- Gives the screws of a food pan something to hold inside the end of a steel arm tube. A robot has two such arms, so 300 are needed a year.
- Tube: 25 mm outside, 20 mm bore, mild steel. It is bent further back, so its inside can be reached from the front end only.
- Two M6 screws enter through 6.6 mm holes in one side of the tube, 14 and 99 mm from its open end. Their tips stop 1.4 mm short of the tube's axis.
- A 3 mm sensor lead must pass along the bore.
- The pan is taken off for washing, so the threads are used often.
- Worst load: a guest leans on one front corner of the loaded pan, which puts about 530 N across one screw.

The tube's 2.5 mm wall is too thin for threads that are used often, and a loose nut can't be held inside it. A bar pushed in from the open end and welded there gives both screws a fixed thread.

It is mild steel flat, 12 x 8 mm, so it welds to the tube and can be zinc-plated with it. A 12 mm width comes to rest in the 20 mm bore with its face √(10² − 6²) = 8 mm from the axis. The bar then fills the space between there and the axis. The screws get 6.6 mm of thread, over one diameter, and the other half of the bore stays open for the lead.

At 116 mm long it covers both holes, 85 mm apart, with 14 mm beyond one and 17 mm beyond the other. It is sawn to length and tapped in a jig.

CAD program (FreeCAD, mm):

```python
"""Nut bar."""

import FreeCAD as App
import Part
from FreeCAD import Vector

SHOULDER_Y = 8
SUPPORT_REACH = 502
NUT_BAR = (8, 12, 116)  # in the tube's end, takes the pan's screws
MOUNT_Y = (-395, -480)

NUT_BAR_HOLES = [y - SHOULDER_Y + SUPPORT_REACH for y in MOUNT_Y]

bar = Part.makeBox(*NUT_BAR, Vector(-NUT_BAR[0] / 2, -NUT_BAR[1] / 2, 0))
for z in NUT_BAR_HOLES:
    start = Vector(-NUT_BAR[0] / 2 - 1, 0, z)
    bar = bar.cut(Part.makeCylinder(3, NUT_BAR[0] + 2, start, Vector(1, 0, 0)))

result = bar
Part.show(result)
```
